Two ball bearings, 50 × 80 × 16 mm, carry a hollow pinion shank in a robot's wrist. Their centres must stay 52 mm apart. We need the piece that keeps them there.

The shank is ground to 50.02 mm, and the bearings' inner rings are pressed onto it one after the other, with this piece between them. At their side faces the inner rings are 60 mm across, and the outer rings begin at 70 mm. The shank and inner rings turn together; the outer rings stand still. The bevel gears push with up to about 0.4 kN along the shank, and pressing the second bearing home pushes harder for a moment. Everything runs in grease. One per wrist makes 1,500 a year.

A distance of 52 mm between centres, less one bearing width of 16 mm, leaves a sleeve 36 mm long. It touches only the inner rings, so its outside is 60 mm: the full width of their faces, and 5 mm clear of the standing outer rings.

The bore is 50.2 mm. It slides over the 50.02 mm shank by hand, so only the bearings need the press. The ring's section has an area of 848 mm², and 0.4 kN is only 0.5 MPa on it; the wall is set by the bearings rather than by strength.

I turn it from C45 tube, which leaves little to bore out. Both ends are faced square, since they set the bearings' alignment, and all edges have a 0.4 mm chamfer to keep burrs off the rings.

CAD program (CadQuery, mm):

```python
"""Neck spacer."""

import cadquery as cq

# deep groove ball bearing 6010 C3
NECK_BEARING_BORE = 50
NECK_BEARING_D = 80
NECK_BEARING_WIDTH = 16

J5_PINION_BACK = 80
NECK_BEARINGS = (-J5_PINION_BACK, -J5_PINION_BACK - 52)

bore = NECK_BEARING_BORE / 2 + 0.1
rim = NECK_BEARING_BORE / 2 + (NECK_BEARING_D - NECK_BEARING_BORE) / 6
length = NECK_BEARINGS[0] - NECK_BEARINGS[1] - NECK_BEARING_WIDTH

result = (
    cq.Workplane("XY")
    .circle(rim)
    .circle(bore)
    .extrude(length)
    .edges("%CIRCLE")
    .chamfer(0.4)
)
```
